- Folding handle on the side of a benchtop machine; one person lifts at each side. 3,000 a year.
- It swings on two 4 mm pins in line, in posts 128 mm apart. The pin axis is 11.5 mm from the wall.
- Each post has a pocket 10 mm wide, open outward and downward. Its floor is 5.1 mm behind the pin axis and its mouth 6.5 mm in front. The pocket's roof, 5 mm above the axis, must stop the handle about level.
- Each post is 18.5 mm across, so a hanging leg leaves it 9.3 mm below the pin.
- Folded down, the handle stays within the posts' 18 mm projection.
- Room for a hand 90 mm wide, with 30 mm for fingers between bar and wall.
- Load: 150 N upward at the grip.
- Handled with wet hands; water and glycol splashes.

A single bent rod serves as grip, legs and stop. It is 9.525 mm 304, polished, so wet hands and glycol do it no harm.

- **Strength:** with 150 N at mid-span and the ends taken as free to turn, the stress is 150 × 128 / 4 / 85 mm³ = 57 MPa.
- **Fit:** the rod has 0.24 mm on each side in the 10 mm pocket. That lets it rise 2 degrees past level before it meets the roof.
- **Reach:** the bar lies 31 mm from the pins, leaving 37.7 mm to the wall for fingers. Folded, it projects 16.3 mm, less than the posts.
- **Bends:** a 15 mm radius, about 1.6 diameters, leaves a 98 mm straight grip. The legs stay straight for 16 mm from the pins, past the posts' edges in both positions.
- **Ends:** they reach 4 mm behind the pin and are milled to a ball of 5 mm radius. A square end would have its corner 6.2 mm from the pin and jam on the pocket floor at 5.1 mm; the ball clears it by 0.3 mm.

The part in CadQuery (millimetres):

```python
"""Carrying handle."""

import cadquery as cq

HANDLE_SPAN = 128
HANDLE_REACH = 31
HANDLE_D = 9.525
HANDLE_R = 15
POST_Y = HANDLE_SPAN / 2
PIN_D = 4
HEEL = 4
HEEL_R = 5

handle_way = (
    cq.Workplane("XY")
    .moveTo(-HEEL, -POST_Y)
    .lineTo(HANDLE_REACH - HANDLE_R, -POST_Y)
    .tangentArcPoint((HANDLE_REACH, -POST_Y + HANDLE_R), relative=False)
    .lineTo(HANDLE_REACH, POST_Y - HANDLE_R)
    .tangentArcPoint((HANDLE_REACH - HANDLE_R, POST_Y), relative=False)
    .lineTo(-HEEL, POST_Y)
)

corner = (
    cq.Workplane("XY")
    .box(HEEL_R, 12, 12)
    .translate((-HEEL_R / 2, 0, 0))
    .cut(cq.Workplane("XY").sphere(HEEL_R))
)

handle = (
    cq.Workplane("YZ", origin=(-HEEL, -POST_Y, 0))
    .circle(HANDLE_D / 2)
    .sweep(handle_way)
)
for y in (-POST_Y, POST_Y):  # ball ends clear the pockets as it folds
    handle = handle.cut(corner.translate((HEEL_R - HEEL, y, 0)))

pin = cq.Workplane("XZ").circle(PIN_D / 2).extrude(HANDLE_SPAN, both=True)

result = handle.cut(pin)
```
